This part closes a steel column and carries a robot's base. Datum: the robot's vertical axis and the top of the column.

- Column: 780 mm square outside, 6 mm walls, open at the top.
- Mounting face: 28 mm above the column, level under all four feet.
- Robot feet: one at each diagonal, each 68 mm wide round two bolts.
- Bolts: eight M24 from above, on an 800 mm circle, 7.5° either side of each diagonal.
- Two locating sleeves, 45 mm outside and 24 long, surround the bolts at 37.5° and 217.5°. The base takes 16 mm of each.
- Load: 28 kN·m overturning, 17 kN on the worst bolt.
- Wash-down area. 1,000 a year.

The part is a plate welded onto the column. Welding pulls it out of flat, so the mounting face has to be made afterwards. I take 30 mm S235 and mill only four corner seats, 2 mm deep, which leaves the required 28. One set-up also bores the two sleeve seats, 45 across and 8 deep, so location and level agree.

The eight M24 threads go right through. That gives 28 mm of thread, or 20 under the sleeves, ample for 17 kN, and no nuts are needed inside a closed column.

At 804 square the plate stands 12 mm past the column on every side, which is room for an outside fillet weld. The feet touch only near the corners, so the middle carries nothing: a 480 mm hole takes out 43 kg. Outline and hole are laser-cut, and the plate is painted last.

CAD program (FreeCAD, mm):

```python
"""Pedestal top."""

import math
import FreeCAD as App
import Part
from FreeCAD import Vector

STOCK = 3  # a flat's cut reaches 1 more than this above its level, which clears the plate's top


def polar(radius, angle):
    return (radius * math.cos(math.radians(angle)), radius * math.sin(math.radians(angle)))


def oblong(u0, u1, v0, v1, r, start, end):
    """A block from one level to another, its upright edges rounded by r."""
    block = Part.makeBox(u1 - u0, v1 - v0, end - start, Vector(u0, v0, start))
    upright = [e for e in block.Edges if e.BoundBox.ZLength > (end - start) / 2]
    return block.makeFillet(r, upright)


def square(side, r, start, end):
    return oblong(-side / 2, side / 2, -side / 2, side / 2, r, start, end)


def bore(at, d, top, floor, lead):
    """lead: chamfer of a fit."""
    u, v = at
    r = d / 2
    hole = Part.makeCylinder(r, top - floor, Vector(u, v, floor))
    mouth = Part.makeCone(r, r + lead, lead, Vector(u, v, top - lead))
    return hole.fuse(mouth)


PEDESTAL_W = 804
PEDESTAL_PLATE = 30
PEDESTAL_TOP = PEDESTAL_PLATE - 2  # at the four foot seats, which are milled level after welding
FLOOR_BOLTS = [polar(400, 45 + 90 * k + side * 7.5) for k in range(4) for side in (-1, 1)]
GUIDED_BOLTS = [FLOOR_BOLTS[0], FLOOR_BOLTS[4]]
GUIDE_D = 45
GUIDE_SUNK = 8

blank = square(PEDESTAL_W, 6, 0, PEDESTAL_PLATE)
blank = blank.cut(Part.makeCylinder(480 / 2, PEDESTAL_PLATE))

# foot seats
foot_seat = oblong(-125, 125, -81, 81, 42, PEDESTAL_TOP, PEDESTAL_TOP + STOCK + 1)
part = blank.cut([foot_seat.translated(Vector(sx * 325, sy * 281, 0)) for sx in (-1, 1) for sy in (-1, 1)])

# guide sleeve seats
part = part.cut([bore(at, GUIDE_D, PEDESTAL_TOP, PEDESTAL_TOP - GUIDE_SUNK, 0.5) for at in GUIDED_BOLTS])

# robot bolts, M24 through
part = part.cut([Part.makeCylinder(24 / 2, PEDESTAL_TOP + 1, Vector(u, v, -1)) for u, v in FLOOR_BOLTS])

result = part.removeSplitter()
Part.show(result)
```
